An upright 2 mm mast turns a toy radar dish, and its foot needs something to stand on beneath the car's deck. The height of that foot sets a gear mesh further up.

Datum: the deck's underside, on the car's centreline.

- The mast stands 19.5 mm to the right. Its foot belongs 3.25 mm down.
- A collar on the foot, 3.6 mm across and 3 mm long, may carry a small gate mark on its side. It must turn freely, and lift no more than 0.25 mm before it meets the deck.
- Rails stand at both sides, inner faces 48 mm apart and 3 mm thick. Each has a notch 3.1 mm wide and 1.8 mm deep, open at the top until the deck closes it.
- Loads: 25 N down the mast in assembly, and 20 N when the rails are squeezed.
- 50,000 a year, fitted by a child without glue or tools.

A plate on edge, hung between the rails, puts its depth, not its thickness, under the 25 N push. It is 3 mm plywood, laser cut, which gives the 2 mm mast an edge wider than itself.

Noses 1.8 mm deep drop into the rails' notches, and the deck shuts them in, so nothing has to be fastened.

The mast stands in a step 3.25 mm deep. With the 3 mm collar in it, that leaves the 0.25 mm of lift. The step is 4.8 mm wide, 0.6 mm clear of the collar on each side for its gate mark.

The plate is 7.5 mm deep, so 4.25 mm remains under the step. The near nose takes 25 x 45 / 51 = 22 N, acting 6 mm from the mast: 132 N mm on 9 mm³, or 15 MPa. The nose's own root sees about 20 MPa. A 20 N squeeze, at worst 3.6 mm off that neck's middle, stays under 10 MPa.

The weak spot is the 2.1 mm post between the step and the near rail. The same 22 N pulls it 2.55 mm off its middle: 56 N mm on 2.2 mm³, and 3.5 MPa of plain pull, make 29 MPa. Basswood breaks at about 60 MPa along its grain. With the face grain along the plate and three equal plies, only one runs up the post, which is good for about 20 MPa. So the post can snap if the mast is pushed in with nothing under the plate. The kit's instructions therefore have a finger there, below the mast, to take the 25 N. The plate's lower edge is 17.5 mm above the floor, which leaves room for it. If the finger takes only half the push, the post sees half the stress, about 15 MPa, and holds.

The model, in CadQuery:

```python
"""Mast bearer. The deck shuts its noses in the rails' notches, and the mast's collar in its step.

Drawn lying flat: from the datum, x runs to the car's right and y up."""

import cadquery as cq

PLY = 3  # a pale plywood such as basswood; set to each batch's measured thickness, which all slots follow
MAST_PLAY = 0.25
COLLAR_L = 3
BEAM_H = 7.5
RAIL_GAP = 48
RAIL_FACE = RAIL_GAP / 2 + PLY
BEARER_NOSE = 1.8
STEP_W = 4.8
MAST_Y = 19.5
STEP_DEPTH = COLLAR_L + MAST_PLAY


def mirrored(half):
    """The corners of a left-right symmetric outline from those of its right half."""
    return [*half, *[(-x, y) for x, y in reversed(half)]]


end = RAIL_GAP / 2
bearer = (
    cq.Workplane("XY")
    .polyline(mirrored([(end, -BEAM_H), (end, -BEARER_NOSE), (RAIL_FACE, -BEARER_NOSE), (RAIL_FACE, 0)]))
    .close()
    .extrude(PLY)
    .edges("|Z")
    .edges("<Y")
    .fillet(1)
)
step = (
    cq.Workplane("XY")
    .center(MAST_Y, 0)  # in assembly a finger under the plate here takes the mast's push, which could snap the post beside the step
    .rect(STEP_W, 2 * STEP_DEPTH)
    .extrude(PLY)
)

result = bearer.cut(step)
```
